Four of these hold an ASA dome down on a drone's deck, so 600 a year. Heights are from the dome's rim; the block's axis stands at (90, 90) from the dome's axis.

Above is the dome, with a 1.2 mm skin. Its outside is a Bézier profile with poles at radius across flats / height 101.5/0, 100.5/24, 100/56, 66/56 and 24/58. On the diagonals it reaches 53 mm further at the rim, and this extra shrinks with pole values of 1, 0.5, 0.05, 0.05 and 0.

Below, the deck's upper face lies at −2, with an 8.6 mm hole on the block's axis. A tube post, 6 mm outside and 4 mm inside, ends at −4.5. The block must stand on it, so that the gasket isn't crushed, and must centre the dome. An M3 screw comes up through the post and is undone at each service. Outdoors.

The top has to match a doubly curved skin, which is easy to print and slow to mill. I print it in ASA, like the dome, standing on its foot.

The head is 14 mm across, and its top is the dome's inner surface lowered by 0.25 mm. That gap takes a filling adhesive, which evens out the formed skin. Below, an 8 mm spigot drops through the 8.6 mm hole and centres the dome with 0.3 mm of play all round. Its foot, at −4, stands on the post through a 0.5 mm washer, so the screw clamps block to post and the gasket keeps its set squeeze.

A 45 degree cone joins spigot and head from −1 to +2. It prints without support and stays 1 mm clear of the deck.

Repeated service would wear a thread in plastic, so a knurled M3 insert, 6 mm long, is melted into a 4 mm hole in the foot. The hole is 8 mm deep, which leaves room for the screw's end.

A bare foot would be too weak. The post's bore is as wide as the insert's hole, so the post would press on plastic alone while the screw drew the insert out towards it. At 0.5 N m an M3 screw pulls about 0.5 / (0.2 × 0.003) = 830 N, which on the post's 15.7 mm² ring is 53 MPa; ASA yields near 40 MPa. So the foot ends 0.5 mm above the post and stands on a stainless M3 washer (3.2 mm hole, 7 mm across, 0.5 mm thick) glued to the foot, centred on the insert. The insert, set flush with the foot, bears on the washer, and the pull passes from metal to metal. Should an insert sit a little deep, the washer spreads the pull over 25.9 mm² of plastic, which is 32 MPa. On the post's end the washer would leave the screw only 0.1 mm all round, less than the spigot's 0.3 mm of play.

The part in build123d (millimetres):

```python
"""Dome block. Its top fits the dome's rear left corner; its spigot locates the dome in the deck, and stands on a tie post through a washer."""

import functools
import math
from build123d import *

MOTOR_R = 395
SEAM_Z = 339
BELLY = -13
DECK = 19
BODY_HALF, ARM_HALF, ROOT_R, TIP_R = 105, 14.5, 100, 423
WALL = 1.5
TIE_POSTS = [(x, y) for x in (-90, 90) for y in (-90, 90)]
TIE_POST_L = 28
FLOOR_Z = SEAM_Z + BELLY + WALL
INSERT_M3 = (4, 6)  # hole and length
WASHER_M3 = (3.2, 7, 0.5)  # ISO 7089, glued to the foot; it carries the insert
DOME_R, DOME_H = 101.5, 58
DOME_POLES = ((DOME_R, 20, 0), (100.5, 10, 24), (100, 1, 56), (66, 1, 56), (24, 0, DOME_H))
DOME_ANGLES = [corner + a for corner in (45, 135, 225, 315) for a in (-45, -34, -24, -16, -10, -5.5, -2.5, 0, 2.5, 5.5, 10, 16, 24, 34)]
DOME_REACH = 158
DOME_CORNER = 11
DOME_WALL = 1.2
GASKET_SET = 2
DOME_Z = SEAM_Z + DECK + GASKET_SET
BLOCK_D, BLOCK_SPIGOT, BLOCK_BOND = 14, 8, 0.25  # glued into the dome's corners
BLOCK_FOOT = FLOOR_Z + TIE_POST_L + WASHER_M3[2] - DOME_Z


def sin(degrees):
    return math.sin(math.radians(degrees))


def cos(degrees):
    return math.cos(math.radians(degrees))


def turned(*points):
    """A body of revolution about z, from its (radius, z) corners."""
    with BuildPart(mode=Mode.PRIVATE) as body:
        with BuildSketch(Plane.XZ):
            Polygon(*points, align=None)
        revolve(axis=Axis.Z)
    return body.part


def rod(d, z0, z1):
    return turned((0, z0), (d / 2, z0), (d / 2, z1), (0, z1))


def plan(inset, reach):
    """The frame seen from above, inset from its seam, with the arms cut off at reach."""
    side, half = BODY_HALF - inset, ARM_HALF - inset
    corner, end = Vector(side - half / cos(45), side), Vector(reach, half).rotate(Axis.Z, 45)
    quarter = [end, corner, Vector(-corner.X, corner.Y), Vector(-end.X, end.Y)]
    with BuildSketch(mode=Mode.PRIVATE) as outline:
        Polygon(*[p.rotate(Axis.Z, 90 * k) for k in range(4) for p in quarter], align=None)
        fillet([v for v in outline.vertices() if Vector(v).length < reach], ROOT_R + inset)
    return outline.sketch


def dome_outline(inset):
    with BuildSketch(mode=Mode.PRIVATE) as outline:
        add(plan(inset, TIP_R))
        Circle(DOME_REACH - inset, mode=Mode.INTERSECT)
        fillet([v for v in outline.vertices() if Vector(v).length > DOME_REACH - inset - 0.1], DOME_CORNER - inset)
    return outline.sketch


@functools.cache
def dome_rings():
    """Points round the dome at 17 heights, from its four-cornered rim to a round crown."""
    rim, profile = dome_outline(BODY_HALF - DOME_R).wire(), Edge.make_bezier(*DOME_POLES)
    corners = [rim.distance_to_with_closest_points(Edge.make_line((0, 0), Vector(cos(a), sin(a)) * MOTOR_R))[1].length - DOME_R for a in DOME_ANGLES]
    return [[Vector(cos(a), sin(a)) * (radius + corner * share / 20) + Vector(0, 0, max(z, 0.3)) for a, corner in zip(DOME_ANGLES, corners)]
            for radius, share, z in (profile @ (k / 16) for k in range(17))]


def dome_section(ring):
    return Wire([Edge.make_spline(ring, periodic=True, parameters=[*DOME_ANGLES, 360])])


@functools.cache
def dome_body():
    return Solid.make_loft([dome_section(ring) for ring in dome_rings()])


def dome_lining(ring, wall, drop=None):
    """The level section that lies one wall inside the dome's skin, drop below a ring."""
    skin = dome_body().faces().filter_by(GeomType.BSPLINE)[0]
    normals, outward = [skin.normal_at(p) for p in ring], [Vector(cos(a), sin(a)) for a in DOME_ANGLES]
    drop = drop or wall * normals[0].Z
    return dome_section([p - out * (wall - drop * n.Z) / n.dot(out) - Vector(0, 0, drop) for p, n, out in zip(ring, normals, outward)])


@functools.cache
def dome_room():
    rim, *rings = dome_rings()
    return Solid.make_loft([dome_lining(rim, DOME_WALL, 0.4), *(dome_lining(ring, DOME_WALL) for ring in rings)])


r, spigot, top = BLOCK_D / 2, BLOCK_SPIGOT / 2, 2
with BuildPart() as block:
    add(rod(BLOCK_D, top, DOME_H))
    add(Pos(*TIE_POSTS[0], -BLOCK_BOND) * dome_room(), mode=Mode.INTERSECT)
    add(turned((0, BLOCK_FOOT), (spigot - 0.5, BLOCK_FOOT), (spigot, BLOCK_FOOT + 0.5), (spigot, top + spigot - r), (r, top), (0, top)))
    add(rod(INSERT_M3[0], BLOCK_FOOT, BLOCK_FOOT + INSERT_M3[1] + 2), mode=Mode.SUBTRACT)

result = block.part
```
